The load deck of our transport robot needs an edge trim across the front, over the slot through which the safety scanner looks out.

Take the robot's front face and the floor as datums. The slot is open up to 181 mm, and nothing may hang below that. A 4 mm top plate has its upper face at 181 mm and its edge 29 mm behind the front face; the trim is held on this plate. For this the plate has an M5 nut, pressed in from below, 150 mm to each side of the centre line and 40 mm behind the front face. The deck's edge is 28 mm behind the front face, with its top at 208 mm and its underside at 202 mm, and must stand a little proud so that crates slide on. Corner trims meet this piece 207 mm to each side of the centre line, with 1.5 mm gaps. They are upright to 199 mm, then slope back to 205 mm.

Someone will lean on it: allow 100 N down at the front edge. 100 a year, indoors.

A solid bar with two lugs needs no tool if it is printed, so this is PETG, filled and painted. The visible front lies on the bed, which makes it flat. At 412.5 mm long the piece lies diagonally, and so fits a bed of about 350 mm.

The bar is 27 mm deep, which leaves 1 mm to the deck and 2 mm to the top plate. Its underside is level at 181 mm, so the slot stays open, and its top ends at 205 mm, 3 mm below the deck.

Two lugs, 24 mm wide and 10 mm thick, reach back over the top plate at 150 mm to each side. Each has a 5.5 mm hole for an M5 screw, 40 mm behind the face. If one lug takes the whole 100 N, it sees 100 x 29 / 400 = 7 MPa at the plate's edge. That pull runs across the layers, so the lug is kept thick.

CAD program (build123d, mm):

```python
"""Front rim, turned 45 degrees to lie across the printer's bed from corner to corner.

Before that turn, x runs along it, y is the height above the floor, and the front face is z = 0.
The rest lies below that face, so turn the piece over to print it on its face.
"""

from build123d import *

SEAM_Y = 207
SEAM_GAP = 1.5
RIM_Z, BAND_Z, RIM_TOP, BEVEL_IN = 181, 199, 205, 20
WALL = 3
COVER_DEPTH = 27
BRACKET_W = 24
BRACKET_L = 46
BRACKET_SCREW = 37
LUG_T = 10
END_RIM_BRACKETS = (-150, 150)
CLEAR = {3: 3.4, 4: 4.5, 5: 5.5, 6: 6.6, 8: 9}  # clearance holes, ISO 273 medium
SECTION = Plane((0, 0, 0), (0, 0, -1), (1, 0, 0))  # takes (inset, height)
ACROSS_BED = Location((0, 0, 0), (0, 0, 45))


def bar(section, half, wall=0):
    """A section drawn out by half to each side of the middle. A wall, not used here, would shrink its outline."""
    with BuildPart() as body:
        with BuildSketch(SECTION) as outline:
            Polygon(*section, align=None)
            if wall:
                offset(amount=-wall)
        extrude(outline.sketch, amount=half, both=True)
    return body.part


RIM_LUG = [(COVER_DEPTH - 2, RIM_Z), (WALL + BRACKET_L, RIM_Z), (WALL + BRACKET_L, RIM_Z + LUG_T), (COVER_DEPTH - 2, RIM_Z + LUG_T)]
RIM_CAP = [(0, BAND_Z), (BEVEL_IN, RIM_TOP - 0.4), (COVER_DEPTH, RIM_TOP), (COVER_DEPTH, RIM_Z)]

band, lug = bar([(0, RIM_Z), *RIM_CAP], SEAM_Y - SEAM_GAP / 2), bar(RIM_LUG, BRACKET_W / 2)
with BuildPart() as rim:
    with Locations(ACROSS_BED):
        add(band)
        with Locations(*[(u, 0) for u in END_RIM_BRACKETS]):
            add(lug)
            with Locations(Location((0, RIM_Z, -WALL - BRACKET_SCREW), (90, 0, 0))):
                Hole(CLEAR[5] / 2, LUG_T)

result = rim.part
```
